We need 40,000 of these a year, two per helicopter, the same piece at both ends of a servo's mounting plate. It grips the tail boom and carries the plate.

Origin: the plate screw's axis at the plate's front face; x runs along the boom, z forward. The boom is a 12 mm tube with its axis at y -17.5, z 2. The plate is 2 mm thick, behind z 0, and ends at y -6 here; a tongue of it continues lower down, from 2.6 mm to one side. A 2 × 6 mm thread-forming screw comes through the plate from the front. Behind the plate, a neighbouring screw's flank stands 2.65 mm to the side. The servo's arm sweeps past at z 10.7.

Each clamp must hold 4.5 N along the boom and 3.5 N across it, at -10 to 50 °C. Owners slacken it from behind to slide or turn the mount.

Glass-filled nylon keeps a screw's pinch better than plain nylon, and 40,000 a year pays for a mould with a slide. The tool parts round the middle of the ring, with draft both ways, and one slide from behind forms both screw holes.

The ring is 15.4 mm outside and 5 mm wide, so it clears the tongue by 0.1 mm and stays 1.0 mm behind the arm's plane. A 1 mm slit opens it, and a 2 × 8 mm screw from behind pulls it shut into a half-round lug that serves as the nut. At a friction of 0.2, 4.5 N needs about 22 N of grip.

The post behind the plate is 4.2 mm wide, which leaves 0.55 mm to the neighbouring screw, and 4 mm thick, so the plate screw's remaining 4 mm all lies in plastic. The piece is symmetrical about the ring's middle and fits either end.

The model, in build123d:

```python
"""Boom clamp."""

from build123d import *

DRAFT = 0.6
EDGE_R = 0.4
PLATE_T = 2
NOTCH_Y = -6
TAPPER_CLEAR = 2.2
TAPPER_PILOT = 1.6
BOOM_D, RING_D, RING_W, RING_EDGE = 12, 15.4, 5, 0.3
BOOM_Y, BOOM_Z = -17.5, 2
CLAMP_POST_W, CLAMP_POST_T, CLAMP_POST_FOOT, CLAMP_POST_Y = 4.2, 4, BOOM_Y + 0.5, 4.2
CLAMP_POST_R, CLAMP_POST_END_R = 0.7, 1.9
LUG_END_Z, LUG_BLEND_R = 3.3, 0.6
SLIT_W = 1
PINCH_SKIN = 0.6
CLAMP_BACK_Z, PINCH_Y = -PLATE_T - CLAMP_POST_T, BOOM_Y + RING_D / 2
UP = (Align.CENTER, Align.CENTER, Align.MIN)


def level(z):
    return Plane.XY.offset(z)


def rim(shape, z):
    """The edges that lie flat at height z."""
    return shape.edges().filter_by(lambda e: abs(e.bounding_box().min.Z - z) + abs(e.bounding_box().max.Z - z) < 1e-3)


def clamp_holes():
    """The plate screw's pilot, and the pinch screw's way through the post into the lug."""
    with BuildPart(mode=Mode.PRIVATE) as holes:
        with Locations((0, 0, CLAMP_BACK_Z)):
            Cylinder(TAPPER_PILOT / 2, CLAMP_POST_T, align=UP)
        with Locations((0, PINCH_Y, CLAMP_BACK_Z)):
            Cylinder(TAPPER_CLEAR / 2, CLAMP_POST_T - SLIT_W / 2, align=UP)
            Cylinder(TAPPER_PILOT / 2, LUG_END_Z - PINCH_SKIN - CLAMP_BACK_Z, align=UP)
    return holes.part


boom = Plane.YZ.shift_origin((0, BOOM_Y, BOOM_Z))
with BuildPart() as clamp:
    # Ring, drafted both ways from the parting line round its middle
    with BuildSketch(boom):
        Circle(RING_D / 2)
    extrude(amount=RING_W / 2, both=True, taper=2 * DRAFT)
    fillet(clamp.edges().filter_by(GeomType.CIRCLE).filter_by(lambda e: abs(e.center().X) > RING_W / 4), RING_EDGE)
    # Post, along the ring's back
    with BuildSketch(level(CLAMP_BACK_Z)) as post:
        with Locations((0, CLAMP_POST_FOOT)):
            Rectangle(CLAMP_POST_W, CLAMP_POST_Y - CLAMP_POST_FOOT, align=(Align.CENTER, Align.MIN))
        fillet(post.vertices().group_by(Axis.Y)[-1], CLAMP_POST_END_R)
    bar = extrude(amount=CLAMP_POST_T, mode=Mode.PRIVATE)
    add(bar.fillet(CLAMP_POST_R, rim(bar, CLAMP_BACK_Z)))
    # Half-round lug, the pinch screw's nut
    with BuildSketch(level(-PLATE_T)):
        with Locations((0, PINCH_Y - CLAMP_POST_W / 2)):
            SlotCenterToCenter(CLAMP_POST_W, CLAMP_POST_W, rotation=90)
    extrude(amount=LUG_END_Z + PLATE_T)
    fillet(rim(clamp.part, LUG_END_Z).group_by(Axis.Y)[-1], EDGE_R)
    # Blend from the lug's end into the ring
    rise = LUG_END_Z + LUG_BLEND_R - BOOM_Z
    reach = RING_D / 2 + LUG_BLEND_R
    centre = Vector((reach ** 2 - rise ** 2) ** 0.5, rise)
    with BuildSketch(boom):
        Polygon((0, 0), (centre.X, rise - 2 * LUG_BLEND_R), centre, align=None)
        with Locations(centre):
            Circle(LUG_BLEND_R, mode=Mode.SUBTRACT)
    extrude(amount=CLAMP_POST_W / 2 - EDGE_R / 2, both=True)
    # Bore with a lead-in at both mouths
    with Locations(boom):
        Cylinder(BOOM_D / 2, RING_W, mode=Mode.SUBTRACT)
    chamfer(clamp.edges().filter_by(GeomType.CIRCLE).filter_by(lambda e: abs(e.radius - BOOM_D / 2) < 1e-3), RING_EDGE)
    with Locations((0, BOOM_Y, -PLATE_T)):
        Box(RING_W, NOTCH_Y - SLIT_W / 2 - BOOM_Y, SLIT_W, align=(Align.CENTER, Align.MIN, Align.MAX), mode=Mode.SUBTRACT)
    add(clamp_holes(), mode=Mode.SUBTRACT)

result = clamp.part
```
